- A thermostat spindle on a grill's underside has to be turned through 80° by a slider that moves 45 mm in a straight line. This part joins the two.
- Spindle: vertical, 6 mm across, with two flats 4.6 mm apart and 1.4 mm long below a shoulder. Halfway through its turn the flats lie square to the slider's travel. An M3 screw with a 9 mm washer and a spring washer goes into its end. It takes 50 N mm to turn.
- Slider: a cross slot 4.5 mm wide, its top 2.1 mm below the spindle's shoulder. A bought M3 self-clinching standoff, 4.2 mm across and 8 mm long, runs in it and must be carried by this part.
- A steel sheet lies 2.7 mm above the shoulder's level.
- The surroundings are hot, about 180 °C at the sheet.
- 100,000 a year.

The radius follows from the two movements: half the stroke over the sine of half the angle, 22.5 / sin 40° = 35 mm.

A flat strip does the rest. It is galvanised steel, 1.52 mm thick and 12 mm wide with round ends, pierced and blanked in a compound die and then tumbled. The forces are small, so the width is set by the holes: at the narrowest place about 3 mm of metal remains round the spindle's hole and 3.9 mm round the pin's.

The spindle's hole has two flats with 0.1 mm of play, so the flats carry the torque and the screw only clamps. The sheet is 0.12 mm thicker than the flats are long; the washer therefore presses on the crank and not on the spindle's end.

The standoff is pressed into a plain 4.2 mm hole, which needs no weld or thread. Below the crank 0.6 mm remains to the slider.

The part in OpenSCAD (millimetres):

```openscad
// Crank. z is the spindle's axis and points down; z = 0 is the face against its shoulder.

$fn = 96;

CRANK_R = 35;
CRANK_W = 12;
CRANK_T = 1.52;
CRANK_PIN = 4.2;
CRANK_PLAY = 0.1;
SPINDLE_D = 6;
SPINDLE_FLATS = 4.6;

eps = 0.01;

module double_d(play) {
    intersection() {
        circle(d = SPINDLE_D + play);
        square([SPINDLE_FLATS + play, 2 * SPINDLE_D], center = true);
    }
}

module crank() {
    difference() {
        linear_extrude(CRANK_T)
            hull() {
                circle(d = CRANK_W);
                translate([0, -CRANK_R]) circle(d = CRANK_W);
            }

        translate([0, 0, -eps])
            linear_extrude(CRANK_T + 2 * eps)
                double_d(CRANK_PLAY);

        // M3 self-clinching standoff
        translate([0, -CRANK_R, -eps])
            cylinder(d = CRANK_PIN, h = CRANK_T + 2 * eps);
    }
}

crank();
```
